Three screw wells in the end cap of a robot joint need a cover that keeps dirt out and looks finished, yet lifts off when a fitter wants the screws. The wells are about 7 mm wide and lie on a 38 mm radius. They open near three corners into the floor of a flat six-sided recess, 83.6 mm across the flats with corners of 29.3 mm radius. The recess is 1 mm deep and its walls lean outward. Hands and cleaning cloths wipe over the face, and 3,000 covers are needed a year.

A cover with clips or screws would need features of its own in the cap. A self-adhesive film needs none and peels off with a fingernail, so I cut it from black polycarbonate film on a steel-rule die.

The outline follows the recess at 83 mm across the flats. That leaves 0.3 mm on every side, enough to lay it in by hand without an edge riding up the wall. The corners are rounded to 29 mm, which gives a peeling edge no sharp point to start from.

At 0.25 mm thick, the film lies 0.75 mm below the rim, so a cloth passes over its edge. The film has no holes and closes all three wells. Once peeled it may not stick well again, so a new one belongs in the repair kit.

CAD program (CadQuery, mm):

```python
"""Large cap panel."""

import math
import cadquery as cq

PANEL_THICK = 0.25

panel_r = 41.5


def cap_panel(across):
    """A self-adhesive film that lies in the cap's recess over its screws, and peels off for service."""
    return (
        cq.Workplane("XY")
        .polygon(6, 2 * across / math.cos(math.pi / 6))
        .extrude(PANEL_THICK)
        .edges("|Z")
        .fillet(0.7 * across)
    )


result = cap_panel(panel_r)
```
